A cook's palm pushes down on this upper handle of a potato ricer with 150 N, 205 mm behind its hinge. All positions are from the hinge centre, with the lever closed. The hinge end turns between two ears 20.6 mm apart, on a 5 mm rivet shank. A second rivet, 55 mm behind and 2 mm above, carries the pressing plunger and pushes up with 560 N; it has a 5 mm shank and a 4 mm tail, whose shoulder bears inside one wall. The plunger's top is 17 mm wide across the lever and 14 mm along it, reaches 8 mm above its rivet, and must swing freely yet stay central. The cup's rim starts 8.5 mm behind the hinge, with its top 5 mm below it. The lever may reach 280 mm back and 40 mm up. It is washed in dishwashers, and 100,000 are made yearly.

Bending decides this piece: 150 N at 150 mm from the plunger rivet is 22.5 N m. A channel, open downward, resists it with little metal and houses the plunger's top. I press it from 1.21 mm 304 stainless steel, 20 mm wide and 21.6 mm deep at that rivet. Less the holes, the section modulus is about 175 mm³, so the stress is about 130 MPa.

The walls are 17.6 mm apart inside, which leaves the plunger 0.3 mm a side. Along the lower edge they step outward by 1 mm, and an arch over the rivet stands out 1.2 mm. The hinge holes are both 5.2 mm; the plunger's are 5.2 and 4.1 mm, so that the rivet's shoulder has a wall to bear on.

Behind the hinge, a rounded notch lets the lever pass over the cup's rim. Toward the hand the channel gets shallower and widens to about 24.5 mm, ending in a drooping spoon tip that suits the palm.

The model, in FreeCAD:

```python
"""Lever, closed. X runs back toward the hand, Z up; the hinge centre is at x = -55, z = 56.5."""

from math import cos, hypot, pi, radians, sin, tan
import FreeCAD as App
import Part
from FreeCAD import Vector

LEVER_T = 1.21
FLANK = 45  # slope of the steps' walls
HINGE, PIVOT = (-55, 56.5), (0, 58.5)  # hinge rivet and plunger rivet
NOSE_X, EAR_BACK, EAR_R, NOTCH_R = -61, -47.5, 6, 2.5
TAIL_D = 4
RIVET_D = 5
SHANK_HOLE, TAIL_HOLE = RIVET_D + 0.2, TAIL_D + 0.1
CUP_H = 51.5
LEVER_W, LEVER_R = 20, 8  # width and corner radius
LEVER = [(x, z, LEVER_W, LEVER_R) for x, z in ((-63, 74), (-54, 73.8), (-42, 73.5), (-28, 73.3), (-14, 73.4), (0, 73.6),
                                               (14, 74.1), (28, 74.8), (42, 75.7), (56, 76.8), (70, 78))]
LEVER += [(84, 79.4, 20.5, 8.4), (98, 80.8, 22, 9.4), (112, 82.2, 23.5, 10.5), (126, 83.4, 25, 11.5), (140, 84.5, 26.5, 12.5),
          (153, 85.3, 27.5, 13.2), (165, 85.4, 28, 13.5), (177, 83.8, 28, 13.5), (188, 80.2, 28, 13.5), (198, 74.4, 28, 13.5)]
LEVER_EDGE = [(-44, 60), (-24, 55), (0, 52), (22, 54), (44, 57.6), (94, 68.2), (126, 75), (156, 79), (178, 77.2), (189, 75.9), (196, 75.6)]
SPOON_X, SPOON_L, SPOON_W = 171, 24, 27.5  # the tip's outline from above
BAND, BAND_R, BAND_H = [(-60, 40), (-35.5, 61), (5, 56), (68, 65.5), (108, 40)], 7, 1  # the lower edge steps outward
ARCH_W, ARCH_L, ARCH_TOP, ARCH_H = 9, 30, 65, 1.2  # the step arches over the plunger rivet


def at(x, z):
    """Point on the lever's middle plane."""
    return Vector(x, 0, z)


def edges_at(shape, y):
    """Edges whose middle lies at y."""
    return [edge for edge in shape.Edges if abs(edge.CenterOfMass.y - y) < 1e-4]


def rounded_rect(x, middle, width, depth, r):
    """Wire of a rectangle across the lever, with rounded corners."""
    arcs = []
    for turn, (right, up) in enumerate(((1, 1), (-1, 1), (-1, -1), (1, -1))):
        centre = Vector(x, right * (width / 2 - r), middle + up * (depth / 2 - r))
        angles = [(turn + part) * pi / 2 for part in (0, 0.5, 1)]
        arcs.append(Part.Arc(*[centre + Vector(0, r * cos(a), r * sin(a)) for a in angles]))
    edges = []
    for arc, following in zip(arcs, arcs[1:] + arcs[:1]):
        edges += [arc.toShape(), Part.LineSegment(arc.EndPoint, following.StartPoint).toShape()]
    return Part.Wire(edges)


def channel(sections, way, inset):
    """Solid form of a handle that opens upward (way 1) or downward (-1), inset from its outer face."""
    depth = 80
    wires = []
    for before, (x, z, width, r), after in zip([sections[0], *sections], sections, [*sections[1:], sections[-1]]):
        slope = (after[1] - before[1]) / (after[0] - before[0])
        middle = z + way * (depth / 2 + inset * hypot(1, slope))
        wires.append(rounded_rect(x, middle, width - 2 * inset, depth, r - inset))
    return Part.makeLoft(wires, True, False, False, 8)


def raised(outline, height, inset):
    """What an outline raises on both walls of the lever."""
    flank = height + 0.5  # the flanks run on into the walls
    reach = LEVER_W / 2 + height - inset
    foot = outline.makeOffset2D(flank - inset * tan(radians(FLANK / 2)))
    block = foot.translated(Vector(0, -reach, 0)).extrude(Vector(0, 2 * reach, 0))
    return block.makeChamfer(flank, edges_at(block, -reach) + edges_at(block, reach))


def lever_form(inset):
    """The lever as a solid: its outer face, or its inner one if inset by a sheet."""
    corners = [at(*point) for point in BAND]
    band = Part.Face(Part.Wire([
        Part.Arc(*corners[1:4]).toShape(),
        Part.makePolygon([corners[3], corners[4], corners[0], corners[1]]),
    ])).extrude(Vector(0, LEVER_W, 0))
    band = band.makeFillet(BAND_R, edges_at(band, LEVER_W / 2))
    band = min(band.Faces, key=lambda face: face.CenterOfMass.y)

    left, right = PIVOT[0] - ARCH_W / 2, PIVOT[0] + ARCH_W / 2
    bottom = ARCH_TOP - ARCH_L
    upper, lower = ARCH_TOP - ARCH_W / 2, bottom + ARCH_W / 2
    arch = Part.Face(Part.Wire([
        Part.Arc(at(left, upper), at(PIVOT[0], ARCH_TOP), at(right, upper)).toShape(),
        Part.LineSegment(at(right, upper), at(right, lower)).toShape(),
        Part.Arc(at(right, lower), at(PIVOT[0], bottom), at(left, lower)).toShape(),
        Part.LineSegment(at(left, lower), at(left, upper)).toShape(),
    ]))
    return (
        channel(LEVER, -1, inset)
        .fuse(raised(band, BAND_H, inset))
        .fuse(raised(arch, ARCH_H, inset))
    )


low, notch, tip = HINGE[1] - EAR_R, LEVER_EDGE[0], LEVER_EDGE[-1]
edge_curve = Part.BSplineCurve()
edge_curve.interpolate([at(*point) for point in LEVER_EDGE])
rest = Part.makePolygon([
    at(*point)
    for point in (tip, (tip[0], 95), (NOSE_X, 95), (NOSE_X, low), (EAR_BACK, low), (EAR_BACK, notch[1]), notch)
])
side = Part.Face(Part.Wire([edge_curve.toShape(), rest]))
side = side.translated(Vector(0, -LEVER_W, 0)).extrude(Vector(0, 2 * LEVER_W, 0))
side = side.makeFillet(EAR_R, [edge for edge in edges_at(side, 0) if edge.CenterOfMass.z < low + 1e-4])
notch_corner = at(EAR_BACK, notch[1])
notch_edge = min(edges_at(side, 0), key=lambda edge: edge.CenterOfMass.distanceToPoint(notch_corner))
side = side.makeFillet(NOTCH_R, [notch_edge])

spoon = Part.ArcOfEllipse(Part.Ellipse(Vector(SPOON_X, 0, 0), SPOON_L, SPOON_W / 2), -pi / 2, pi / 2)
around = Part.Face(Part.Wire([
    spoon.toShape(),
    Part.makePolygon([
        Vector(SPOON_X, SPOON_W / 2, 0),
        Vector(SPOON_X, SPOON_W, 0),
        Vector(SPOON_X + 2 * SPOON_L, SPOON_W, 0),
        Vector(SPOON_X + 2 * SPOON_L, -SPOON_W, 0),
        Vector(SPOON_X, -SPOON_W, 0),
        Vector(SPOON_X, -SPOON_W / 2, 0),
    ]),
])).extrude(Vector(0, 0, 2 * CUP_H))

lever = lever_form(0).cut(lever_form(LEVER_T)).common(side).cut(around)
for hole, way in ((SHANK_HOLE, 1), (TAIL_HOLE, -1)):
    for centre, diameter in ((HINGE, SHANK_HOLE), (PIVOT, hole)):
        lever = lever.cut(Part.makeCylinder(diameter / 2, LEVER_W, at(*centre), Vector(0, way, 0)))

result = lever.removeSplitter()
Part.show(result)
```
